A thin wall closes each flank of the bay; one shape serves both sides, 2,000 a year. Coordinates are (y, z) in mm, y aft from the craft's centre, z up from the floor's underside.

The floor's top is at z = 2 and the deck's underside at z = 27. The floor's edge has a notch 1 deep, from y = 5.4 to 20.6. The wall laps onto a cheek in front (rear edge y = -28.5) and a leaning post behind (front edge from y = 55.5 at the floor to 61 at the deck). Both have rebates 1 deep between z = 10 and 20, with M2.5 threads at (-31.5, 15) and (61.3, 15).

The circuit boards poke 0.5 mm into the wall's plane between y = ±18, from z = 9 up. The nuts under their corners, at y = ±15.25, reach into it too, down to z = 7.1. Above z = 21.5 the arms' clamp plate crosses it from y = -26.1 to 26.9. Pack leads leave between y = 19.5 and 25, z = 13.5 and 21.5. Loads are slight. The boards need air.

The rebates are 1 mm deep, so 1 mm sheet lies flush in them. Phenolic laminate is enough for so light a duty, and it insulates where board edges come close.

The upper edge dips to z = 6.7 between y = -18 and 21. That leaves over 2 mm under the boards, but only 0.4 mm under their nuts, and opens a window for leads. Aft of the pack leads it rises again to z = 22.2, and to the deck only at the post. The upper corner of this rise is at y = 27.5, which leaves 0.3 mm to the clamp plate's chamfered edge. At y = 27 it would clear it by only 0.05 mm, less than the wall's 0.1 mm of play, and could catch. Below, a tab drops into the floor's notch, so two M2.5 screws, one at each end, are enough to hold the wall.

Five inside corners meet square neighbours, and each is relieved with a 0.8 mm radius so that the edges seat. Three slanted slots, 14.5 x 3 mm, let air through the rear part.

The plate is flat and has no countersinks, so it fits either flank as it comes off the router.

The model, in FreeCAD:

```python
"""Side plate, drawn lying flat: x here is the craft's y, and y here is its z."""

import math

import FreeCAD as App
import Part
from FreeCAD import Vector

BOTTOM_T = 2
BAY_H = 25
SIDE_T = 1
ROOF_Z = BOTTOM_T + BAY_H
M25_CLEAR = 2.7
RELIEF_R = 0.8  # least inside radius
PLAY = 0.1
CAGE_SCREW_Y = -31.5
CAGE_REAR_Y = -28.5
TAIL_TOP_Y, TAIL_FOOT_Y = 64, 58.5
TAB_Y0, TAB_Y1 = 5.5, 20.5  # the side plate's tab in the bottom plate's edge
LAP_Z0, LAP_Z1 = 10, 20  # the side plate's ends lie in rebates of cheek and post
SIDE_SCREW_Z, SIDE_SCREW_Y = 15, (CAGE_SCREW_Y, 61.3)
POST_FOOT_Y0, POST_HEAD_Y0 = TAIL_FOOT_Y - 3, TAIL_TOP_Y - 3
CAGE_POST_Y0 = CAGE_SCREW_Y - 3
SIDE_TOP_EDGE = [(53, ROOF_Z - PLAY, 0.8), (49.8, 22.2, 1), (27.5, 22.2, 1), (24.3, 12.7, 1.5), (22.2, 11.2, 1.5),
                 (20.8, 6.7, 1.5), (-18, 6.7, 1), (-19.4, 14, 1), (-22, 14.6, 1), (-24, LAP_Z1 - PLAY, 1)]
GILL_Y, GILL_Z, GILL_PITCH, GILL_L, GILL_W, GILL_ANGLE = 39.2, 12.6, 8, 14.5, 3, 61


def outline(corners):
    """A face within straight sides and rounded corners."""
    points = [Vector(x, y, 0) for x, y, r in corners]
    bends = []  # start, middle and end of each corner's arc
    for i, p in enumerate(points):
        r = corners[i][2]
        if r == 0:
            bends.append((p, p, p))
            continue
        back = (points[i - 1] - p).normalize()
        ahead = (points[(i + 1) % len(points)] - p).normalize()
        half = back.getAngle(ahead) / 2
        reach = r / math.tan(half)
        inward = (back + ahead).normalize()
        bends.append((p + back * reach, p + inward * (r / math.sin(half) - r), p + ahead * reach))
    edges = []
    for i, (start, middle, end) in enumerate(bends):
        if corners[i][2] > 0:
            edges.append(Part.Arc(start, middle, end).toShape())
        edges.append(Part.LineSegment(end, bends[(i + 1) % len(bends)][0]).toShape())
    return Part.Face(Part.Wire(edges))


def slot(length, width, height):
    """A round-ended slot along x, centred on the origin."""
    r = width / 2
    c = length / 2 - r
    edges = [Part.LineSegment(Vector(-c, -r, 0), Vector(c, -r, 0)).toShape(),
             Part.Arc(Vector(c, -r, 0), Vector(c + r, 0, 0), Vector(c, r, 0)).toShape(),
             Part.LineSegment(Vector(c, r, 0), Vector(-c, r, 0)).toShape(),
             Part.Arc(Vector(-c, r, 0), Vector(-c - r, 0, 0), Vector(-c, -r, 0)).toShape()]
    return Part.Face(Part.Wire(edges)).extrude(Vector(0, 0, height))


front, foot, head = CAGE_REAR_Y + PLAY, POST_FOOT_Y0 - PLAY, POST_HEAD_Y0 - PLAY
low, high = LAP_Z0 + PLAY, LAP_Z1 - PLAY
corners = [(CAGE_POST_Y0 + PLAY, high, 0.5), (CAGE_POST_Y0 + PLAY, low, 0.5), (front, low, 0), (front, BOTTOM_T, 0),
           (TAB_Y0, BOTTOM_T, 0), (TAB_Y0, PLAY, 0.3), (TAB_Y1, PLAY, 0.3), (TAB_Y1, BOTTOM_T, 0),
           (foot, BOTTOM_T, 0), (foot, low, 0), (POST_FOOT_Y0 + 5.8, low, 0.5), (POST_HEAD_Y0 + 5.5, high, 0.3),
           (head, high, 0), (head, ROOF_Z - PLAY, 0)]
reliefs = [(front, low, 1, 1), (TAB_Y0, BOTTOM_T, 1, 1), (TAB_Y1, BOTTOM_T, -1, 1), (foot, low, -1, 1), (head, high, -1, -1)]

plate = outline(corners + SIDE_TOP_EDGE).extrude(Vector(0, 0, SIDE_T))
for y, z, sy, sz in reliefs:
    plate = plate.cut(Part.makeCylinder(RELIEF_R, SIDE_T, Vector(y - sy * 0.4, z - sz * 0.4, 0)))
for i in (-1, 0, 1):
    gill = slot(GILL_L, GILL_W, SIDE_T)
    gill.Placement = App.Placement(Vector(GILL_Y + i * GILL_PITCH, GILL_Z, 0),
                                   App.Rotation(Vector(0, 0, 1), GILL_ANGLE))
    plate = plate.cut(gill)
for y in SIDE_SCREW_Y:
    plate = plate.cut(Part.makeCylinder(M25_CLEAR / 2, SIDE_T, Vector(y, SIDE_SCREW_Z, 0)))

result = plate
Part.show(result)
```
